- Steadies the lower part of two cleaning rods that hang on the inside of a cabinet door, so that they do not swing when the door moves.
- Datum: midway between two 4.3 mm holes in the door's 1 mm cover, 30 mm apart on a level line.
- Rods: up to 8 mm thick, 10 mm left and right of the datum, hanging about 14 mm out from the cover.
- They hang from a bracket 508 mm higher and are lifted out upward.
- With the door shut, 60 mm in front of the cover is free.
- Sideways or forward push from the rods: 10 N. Their weight hangs above.
- Hands pass close by. Dry room; 1,200 a year.

The rods only need a fence, so one slot serves both. It is 40 × 10 mm, centred 15 mm from the cover, and gives an 8 mm rod 1 mm on each side before coating.

The part is an angle of 2 mm DC01, 50 mm wide. The horizontal leg is 25 mm deep, which leaves a 5 mm strip in front of the slot. With 10 N pushing at its middle, that strip sees 10 × 40 / 8 / 8.3 mm³ = 6 MPa. The 20 mm vertical leg lies on the cover and takes two 4 mm rivets through 4.3 mm holes, 12 mm below the top.

Outer corners are rounded to 2 mm for the hands. Laser, one bend, tumbling and powder coat complete it.

The part in CadQuery (millimetres):

```python
"""Rod guide. The origin lies on the cover's face, level with the guide's top and 12 mm above the brief's datum; Y points away from the cover and Z up."""

import cadquery as cq

LEAF = 2
ROD_W = 50
ROD_LEG = 20
PRONG_W = 10
ROD_GUIDE_D, ROD_SLOT_Y, ROD_SLOT_L = 25, 15, 40
ROD_RIVETS, RIVET_HOLE = [(x, -12) for x in (-15, 15)], 4.3

result = (
    cq.Workplane("YZ")
    .moveTo(ROD_GUIDE_D, 0)
    .lineTo(2 * LEAF, 0)
    .tangentArcPoint((0, -2 * LEAF), relative=False)
    .lineTo(0, -ROD_LEG)
    .lineTo(LEAF, -ROD_LEG)
    .lineTo(LEAF, -2 * LEAF)
    .tangentArcPoint((2 * LEAF, -LEAF), relative=False)
    .lineTo(ROD_GUIDE_D, -LEAF)
    .close()
    .extrude(ROD_W / 2, both=True)
    .copyWorkplane(cq.Workplane("XY", origin=(0, ROD_SLOT_Y, 0)))
    .slot2D(ROD_SLOT_L, PRONG_W)
    .cutBlind(-LEAF)
    .edges("(|Z and >Y) or (|Y and <Z)")
    .fillet(2)
    .copyWorkplane(cq.Workplane("XZ"))
    .pushPoints(ROD_RIVETS)
    .hole(RIVET_HOLE)
)
```
